A hinged hatch on a floating robot has a ring that joins an acrylic lid, 412 across and 6 thick, to hinge, seal and camera mast. Heights are from the hull's top; the lid's underside lies at 25. Below, a rim at radius 205 to 208, height 12.5, must squeeze a 12 mm tall, 14 mm wide seal by 4. Hinge and spring lugs meet the ring at height 13, with M4 screws at x = 222 and 234, y = ±35.7, and at x = −101 and −92, y = ±221.5. Two 12 mm gas springs lie along y = ±228, centred at height 9.5. Four mast legs, 52 wide, stand on the diagonals at height 27.5, with M5 screws at radius 241.5, 20.5 to either side. A 28 mm latch washer, 1 thick, sits under the lid at x = −185, and below it a nut, 24 across flats and 3 thick. The temperature may change by 40 K in salt air. Five a year are needed.

Flat seats on both faces and threads for lugs and legs call for a stiff metal ring. I mill it from 6061 plate and paint it, since five a year do not pay for a mould. It is 500 across and 18 high. The lid lies on an inner ledge with room for a 2 mm bed of elastic sealant and a 3 mm gap all round. Over 40 K acrylic outgrows aluminium by 206 × 40 × 0.000047 = 0.4 mm at the edge, which shears the bed by about a fifth. The ledge's underside, at 20.5, sets the seal's squeeze at 4. The springs' tops reach 15.5, above the ring's underside, so I cut channels 25 wide and 11 deep. They also save mass, and stop at the legs and lugs, where threads need solid metal. Four shallow flats seat the legs, and a notch in the ledge clears the latch's washer and nut.

The part in build123d (millimetres):

```python
"""Lid ring. The hull's top lies at z = 100."""

import math
from build123d import *

DIAGONALS = (45, 135, 225, 315)
PITCH = {3: 0.5, 4: 0.7, 5: 0.8, 6: 1.0, 6.35: 0.706, 10: 1.5, 16: 1.5, 18: 1.0, 20: 1.5}
EDGE_BREAK = 0.3  # on the hatch's cut edges that a hand meets
LID_R, LID_TOP, LID_T, LID_GAP = 206, 131, 6, 3
LID_BED, LEDGE_R, LEDGE_T = 2, 196, 2.5  # the lid lies on the ring's ledge, in a bed of sealant that lets it grow in the sun
LID_Z = LID_TOP - LID_T
LEDGE_TOP = LID_Z - LID_BED
LEDGE_Z = LEDGE_TOP - LEDGE_T
RING_R, RING_BORE_R, RING_RIB_R, RING_Z, RING_FLAT_R, RING_EDGE_Z, RING_EDGE = 250, LID_R + LID_GAP, 214.5, 113, 222, 127.5, 6
SEAM_R, SEAM_ANGLE, SEAM_W, SEAM_Z = 228, 17, 1.5, 128.5  # the seam round the hinge is engraved
SEAT_X, SEAT_Z, SEAT_CORNER = 221, 127.5, 3.5  # flats for the legs' feet
HINGE_X = 246
HINGE_Y = 40
HINGE_T = 8
HINGE_PLAY = 0.3
LUG_SCREWS, STAY_SCREWS, LUG_THREAD = (-24, -12), (-21, -12), 8.5  # along x from the pins of hinge and stays
STAY_X = 80
STAY_Y = 228
STAY_PIN_L = 5
LATCH_X = -185
LATCH_ROOM = 30
LEG_W = 52
LEG_SLOT = 30
LEG_TINE = (LEG_W + LEG_SLOT) / 4
LEG_FOOT_SCREWS = [(241.5, -LEG_TINE), (241.5, LEG_TINE)]
UP = (Align.CENTER, Align.CENTER, Align.MIN)
CENTRE = [(0, 0)]


def polar(r, angle, about=(0, 0)):
    return about[0] + r * math.cos(math.radians(angle)), about[1] + r * math.sin(math.radians(angle))


def turn(point, angle, about=(0, 0)):
    return polar(point[1], angle + 90, polar(point[0], angle, about))


def rod(d, z0, z1, at=CENTRE, mode=Mode.ADD):
    with Locations(*[(x, y, min(z0, z1)) for x, y in at]):
        Cylinder(d / 2, abs(z1 - z0), align=UP, mode=mode)


def bore(d, z0, z1, at=CENTRE):
    rod(d, z0, z1, at, Mode.SUBTRACT)


def cross_bore(d, start, way, depth, mode=Mode.SUBTRACT):
    with Locations(Plane(start, z_dir=way)):
        Cylinder(d / 2, depth, align=UP, mode=mode)


def tapped(d, start, way, depth):
    """A blind thread, with its tap drill two pitches deeper."""
    cross_bore(d, start, way, depth)
    cross_bore(d - PITCH[d], start, way, depth + 2 * PITCH[d])


def outline(points, plane=Plane.XY):
    """A sketch through corners; a third number rounds that corner."""
    with BuildSketch() as sketch:
        with BuildLine():
            Polyline(*[p[:2] for p in points], close=True)
        make_face()
        for x, y, radius in [p for p in points if len(p) == 3]:
            fillet(sketch.vertices().sort_by_distance((x, y, 0))[0], radius)
    face = sketch.face()
    return plane * (face if face.normal_at().Z > 0 else -face)


def spin(points, mode=Mode.ADD):
    """Revolves (radius, height) corners about z."""
    revolve(outline(points, Plane.XZ), Axis.Z, mode=mode)


def prism(sketch, z0, z1, mode=Mode.ADD):
    extrude(Pos(0, 0, z0) * sketch, z1 - z0, dir=(0, 0, 1), mode=mode)


def slab(length, width, corner, at=(0, 0)):
    return outline([(at[0] + i * length / 2, at[1] + j * width / 2, corner) for i, j in ((-1, -1), (1, -1), (1, 1), (-1, 1))])


SIDES = (-1, 1)
RING_SCREWS = [turn(p, a) for a in DIAGONALS for p in LEG_FOOT_SCREWS]
RING_PROFILE = [(RING_BORE_R, LID_TOP), (RING_FLAT_R, LID_TOP), (RING_R, RING_EDGE_Z, RING_EDGE), (RING_R, RING_Z + EDGE_BREAK), (RING_R - EDGE_BREAK, RING_Z),
                (RING_RIB_R, RING_Z), (RING_RIB_R, LEDGE_Z), (LEDGE_R, LEDGE_Z), (LEDGE_R, LEDGE_TOP), (RING_BORE_R, LEDGE_TOP)]
LUG_Y = HINGE_Y - HINGE_PLAY - HINGE_T / 2
STAY_FACE = STAY_Y - STAY_PIN_L / 2  # the outer face of the gas springs' lugs
STAY_LUG_Y = STAY_FACE - HINGE_T / 2
LUG_HOLES = [(x0 + x, side * y) for x0, y, screws in ((HINGE_X, LUG_Y, LUG_SCREWS), (-STAY_X, STAY_LUG_Y, STAY_SCREWS)) for side in SIDES for x in screws]
CHANNEL_R, CHANNEL_W, CHANNEL_DEPTH = 234, 25, 11  # lightens the ring from below and houses the stays, but for the legs' feet and the lugs
CHANNELS = [(14, 34), (56, 108.5), (119.5, 124), (146, 214), (236, 240.5), (251.5, 304), (326, 346)]


def ring_channel(start, end):
    with BuildSketch() as sketch:
        SlotArc(Edge.make_circle(CHANNEL_R, start_angle=start, end_angle=end), CHANNEL_W)
    return sketch.sketch


def ring_seat():
    return slab(50, LEG_W + 6, SEAT_CORNER, (SEAT_X + 25, 0))


def ring_seam():
    with BuildSketch() as sketch:
        SlotArc(Edge.make_circle(SEAM_R, start_angle=-SEAM_ANGLE, end_angle=SEAM_ANGLE), SEAM_W)
        with PolarLocations((SEAM_R + RING_R) / 2, 2, -SEAM_ANGLE, 2 * SEAM_ANGLE, endpoint=True):
            Rectangle(RING_R - SEAM_R, SEAM_W)
    return sketch.sketch


with BuildPart() as part:
    spin(RING_PROFILE)
    bore(LATCH_ROOM, LEDGE_Z, LEDGE_TOP, [(LATCH_X, 0)])
    for ends in CHANNELS:
        prism(ring_channel(*ends), RING_Z, RING_Z + CHANNEL_DEPTH, Mode.SUBTRACT)
    for a in DIAGONALS:
        prism(Rot(0, 0, a) * ring_seat(), SEAT_Z, LID_TOP, Mode.SUBTRACT)
    prism(ring_seam(), SEAM_Z, LID_TOP, Mode.SUBTRACT)
    bore(5, RING_Z, LID_TOP, RING_SCREWS)
    for p in LUG_HOLES:
        tapped(4, (*p, RING_Z), (0, 0, 1), LUG_THREAD)

result = part.part
```
